An underside brush of a pool robot turns in a channel and needs a support at each end, 80,000 a year. Taking the brush's axis and end face as datum, the channel's flat roof is 36 mm above, with pilot holes for 3.9 mm screws ±21 mm to the sides and 9 mm beyond the brush, and the channel's end wall is 27 mm away. The rotating journal tapers from 14.9 mm at the outer end to 14.4 mm at the brush; it normally runs at 112 rpm, but if the brush jams while the drive stalls, its gear pushes sideways with up to about 350 N, under water and among sand.

The side push acts 36 mm below the roof, so this part is a bracket as much as a bearing. Two upright ribs, 15 mm apart, join the bearing's barrel to a flange under the roof. In a stall each rib takes half the push and bends over about 25 mm: 175 N x 12.5 mm / 25 mm³ = about 88 MPa. Glass-filled PBT, with a strength of about 130 MPa, carries that as a rare peak, holds its size in water and moulds accurately. Roots have 1.5 mm radii, because that is where the bending peaks.

The barrel is 24.5 mm long with a wall of about 3 mm. Its bore tapers with the journal, from 15.4 to 15.0 mm, which keeps about 0.25 mm of play a side along the whole length and also lets the mould's core draw out.

Two 4.4 mm holes in the flange take screws from below, through the open channel. It is injection moulded, and a slide forms the flange's seat and its holes.

CAD program (FreeCAD, mm):

```python
"""Brush bearing. Hangs from the channel's roof; the brush turns about its Z, and +Y is up.
z = 0 is the bearing's inner face, 0.5 beyond the brush's end face."""

import math
import FreeCAD as App
import Part
from FreeCAD import Vector

DRAFT = 0.7  # degrees
COVE = 1.5
WALL = 3
PLAY = 0.25  # a side, on moulded running fits
CLEAR = 4.4
PULLEY_Z = 136
PULLEY_TEETH = 17
GEAR_MODULE, GEAR_TEETH = 3, 28
FINE_MODULE = 1.5
FINE_TEETH = 38
PINION_TEETH = 12
GEAR_Z = PULLEY_Z - GEAR_MODULE * (PULLEY_TEETH + GEAR_TEETH) / 2
BRUSH_Z = GEAR_Z - FINE_MODULE * (FINE_TEETH + PINION_TEETH) / 2
BRUSH_HALF = 130
BRUSH_JOURNAL = 15
BLOCK_SCREW = (21, 139)
TUB_Y = 159.5
CHANNEL_Z = 67


def tan(degrees):
    return math.tan(math.radians(degrees))


def rect(x0, x1, y0, y1, z, inset=0):
    """A closed rectangular wire at z, moved inward by inset."""
    x0, x1, y0, y1 = x0 + inset, x1 - inset, y0 + inset, y1 - inset
    return Part.makePolygon([Vector(x0, y0, z), Vector(x1, y0, z), Vector(x1, y1, z),
                             Vector(x0, y1, z), Vector(x0, y0, z)])


def pad(x0, x1, y0, y1, h, draft=DRAFT):
    """A rectangular block, full size at z = h and narrowing by the draft to z = 0."""
    return Part.makeLoft([rect(x0, x1, y0, y1, 0, h * tan(draft)), rect(x0, x1, y0, y1, h)], True, True)


def peg(d, h, draft=DRAFT):
    """A round boss or hole of diameter d at z = h, narrowing to z = 0."""
    return Part.makeCone(d / 2 - h * tan(draft), d / 2, h)


length, roof = TUB_Y - WALL - 1.5 - BRUSH_HALF - 0.5, CHANNEL_Z - BRUSH_Z
x, along = BLOCK_SCREW[0], BLOCK_SCREW[1] - BRUSH_HALF - 0.5

# The boss is turned to bury its seam in a rib
boss = peg(BRUSH_JOURNAL + 6.6, length).rotated(Vector(0, 0, 0), Vector(0, 0, 1), 45)
ribs = [pad(s * 7.5 - 1.4, s * 7.5 + 1.4, 5, roof - 1, length) for s in (1, -1)]
flange = pad(-x - 6, x + 6, roof - WALL - (length - along) * tan(0.55), roof + 2, length, 0.55)
flange = flange.common(Part.makeBox(80, roof, length, Vector(-40, 0, 0)))
block = boss.multiFuse(ribs + [flange]).removeSplitter()

# The ribs' inside corners with the boss and the flange
coves = [e for e in block.Edges if e.BoundBox.ZLength > length - 0.1 and abs(e.CenterOfMass.x) < 9.5]
block = block.makeFillet(COVE, coves)

block = block.cut(peg(BRUSH_JOURNAL + 2 * PLAY - 0.1, length, 0.5))
for s in (1, -1):
    block = block.cut(Part.makeCylinder(CLEAR / 2, 5, Vector(s * x, roof - 5, along), Vector(0, 1, 0)))

result = block
Part.show(result)
```
